A robot's navigation scanner hangs in a window of its lower deck, and this part holds it there. One technician must be able to take the scanner out downward, from behind, without opening anything above.

Take the window's centre at the deck's underside as datum. The window is 68 mm across and 76 mm fore and aft. The deck is 4 mm steel with M4 threads 45 mm to the left and right of centre.

The scanner weighs 180 g. Its foot is 64 mm square and 3 mm thick, with 3.4 mm holes at ±27 mm both ways, and must stand level with the deck's underside. Its plug reaches 36 mm from centre, on the side away from the technician. The scan plane should stay parallel to the deck. Quantity: 1,500 a year, for indoor use.

The scanner's foot has to lie level with the deck's underside, so a flat plate pressed against that face does it without a bend or a spacer. With no bend there is no bend error to tilt the scan plane.

The plate is 106 × 84 mm. It overlaps the window by 19 mm at the sides, which leaves room for the two screws, and by 4 mm front and rear, so it bears on all four edges. Two 4.5 mm holes match the deck's threads. Undoing those two screws lets plate and scanner down together.

Four M3 threads take the scanner. They set the thickness: 3 mm gives six turns at 0.5 mm pitch, and 180 g asks for far less. The plate is laser-cut S235, tapped and zinc plated.

The model, in build123d:

```python
"""Lidar plate."""

from functools import cache
from build123d import *

BASE_DECK = (259, 4)
HEAVY_SHEET = 3
LIDAR_Y = 115
LIDAR_SCREW = 27
LIDAR_Z = BASE_DECK[0]
LIDAR_PLATE = (106, 84)
LIDAR_PLATE_SCREW = 45
SIDES = (-1, 1)
CLEAR = {2: 2.4, 3: 3.4, 4: 4.5, 5: 5.5, 6: 6.6, 8: 9}  # ISO 273 medium


def corners(x, y):
    return [(sx * x, sy * y) for sx in SIDES for sy in SIDES]


def pair(x, y):
    return [(sx * x, y) for sx in SIDES]


def level(z):
    return Plane.XY.offset(z)


def about(centre, offsets):
    return [(centre[0] + x, centre[1] + y) for x, y in offsets]


LIDAR_SCREWS = about((0, LIDAR_Y), corners(LIDAR_SCREW, LIDAR_SCREW))
LIDAR_PLATE_SCREWS = pair(LIDAR_PLATE_SCREW, LIDAR_Y)


def holes(plane, points, d, depth=20):
    """Round holes that go through the plane, both ways."""
    with BuildPart() as drills:
        with BuildSketch(plane), Locations(points):
            Circle(d / 2)
        extrude(amount=depth / 2, both=True)
    return drills.part


@cache
def make_lidar_plate():
    """Hangs under the deck's window, whose centre at the deck's underside is at (0, 115, 259); y runs toward the rear and z up. With the robot's lower rear cover off, two screws let the lidar down."""
    with BuildPart() as plate:
        with BuildSketch(level(LIDAR_Z - HEAVY_SHEET)):
            with Locations((0, LIDAR_Y)):
                RectangleRounded(*LIDAR_PLATE, 8)
        extrude(amount=HEAVY_SHEET)
        add(holes(level(LIDAR_Z), LIDAR_SCREWS, 3), mode=Mode.SUBTRACT)
        add(holes(level(LIDAR_Z), LIDAR_PLATE_SCREWS, CLEAR[4]), mode=Mode.SUBTRACT)
    return plate.part


result = make_lidar_plate()
```
